Where a removable module meets the deck of a bench instrument, a joint runs across the machine directly above an electrical connector, and this seal must keep spilled water and ethanol out of it. Measured from the module's front face in its locked position, a rib 233 mm long stands 2.1 mm ahead, and between the deck's underside and the rib's lower edge there is 6 mm of height; the module is about 231 mm wide here. Below the joint, the module's half of the connector reaches 8.7 mm ahead of that front face, and it passes the rib when the module is lifted. To lock, the module moves 10.7 mm squarely toward the rib, by a hand force that must stay below 40 N, and it lifts straight out once it has moved back; the yearly need is 3,000.

The joint closes face to face, so a plain strip on the rib is enough: the module presses it squarely at the end of the stroke and does not drag along it. When the module has moved back 10.7 mm its front face is 9.8 mm clear of the uncompressed strip, but the nose of its connector clears it by only about 1 mm. It can be lifted without rubbing, provided that it is first drawn back all the way; a thicker strip would use up that millimetre.

Soft foam is right because the same hand that locks the module also squeezes the seal. It must be closed-cell, since open cells would let a spill soak through: self-adhesive EPDM sponge that takes no more than 15 kPa to close by 30%. Over 230 x 4 = 920 mm² that is at most 14 N, which leaves 26 N of the 40 N for the connector and the module's friction. The strip is die cut from 3 mm sheet and closes to 2.1 mm, by about 30%, which takes up small errors in where the module stops.

It is 4 mm high, which fits within the 6 mm of the rib with room for placing it by hand. Its length of 230 mm covers the joint to within half a millimetre of the module's edges, without foam standing out past them. The corners are rounded by 1 mm.

CAD program (build123d, mm):

```python
"""Bay seal. Closes the joint over the module's plug

Drawn lying flat and uncompressed: X runs along the rib, Y is the strip's height,
and Z is its thickness, from the face on the rib (Z = 0) toward the module.
"""

from functools import cache
from math import radians, tan
from build123d import *

ADD = Mode.ADD


def slope(degrees):
    return tan(radians(degrees))


BAY_HALF = 116.5
BAY_SEAL = (2 * BAY_HALF - 3, 4, 1)
FOAM = 3


def outline(points):
    """A polygon; a third number rounds that corner."""
    with BuildSketch() as s:
        Polygon(*[p[:2] for p in points], align=None)
        for u, v, r in (p for p in points if len(p) == 3):
            fillet(s.vertices().sort_by_distance((u, v, 0))[0], r)
    return s.sketch


def across(axis, at):
    return {"X": Plane.YZ.offset(at), "Y": Plane.XZ.offset(-at), "Z": Plane.XY.offset(at)}[axis]


def prism(axis, start, end, shape, mode=ADD):
    """A sketch or list of corners, extruded along an axis."""
    face = across(axis, start) * (outline(shape) if isinstance(shape, list) else shape)
    return extrude(face, end - start, dir=getattr(Axis, axis).direction, mode=mode)


def pad(size, z0, z1, at=(0, 0), r=0, draft=0, mode=ADD, axis="Z"):
    """A rectangle with corner radius r, from z0 to z1, narrowing by its draft."""
    def ring(less):
        corner = (max(r - less, 0.3),) if r else ()
        return outline([(at[0] + i * (size[0] / 2 - less), at[1] + k * (size[1] / 2 - less), *corner)
                        for i, k in ((-1, -1), (1, -1), (1, 1), (-1, 1))])
    if not draft:
        return prism(axis, z0, z1, ring(0), mode)
    return loft([across(axis, z0) * ring(0), across(axis, z1) * ring(abs(z1 - z0) * slope(draft))], ruled=True, mode=mode)


def turned(profile, places=((0, 0),), mode=ADD, axis="Z"):
    """A profile of radii and heights, revolved at each place."""
    way = -1 if axis == "Y" else 1
    solid = revolve(Plane.XZ * outline([(r, way * z, *rest) for r, z, *rest in profile]), Axis.Z, mode=Mode.PRIVATE)
    add([across(axis, 0) * Pos(u, v) * solid for u, v in places], mode=mode)


@cache
def ring(bore, outside, high):
    with BuildPart() as p:
        turned([(bore / 2, 0), (outside / 2, 0), (outside / 2, high), (bore / 2, high)])
    return p.part


with BuildPart() as p:
    pad(BAY_SEAL, 0, FOAM, r=BAY_SEAL[2])

result = p.part
```
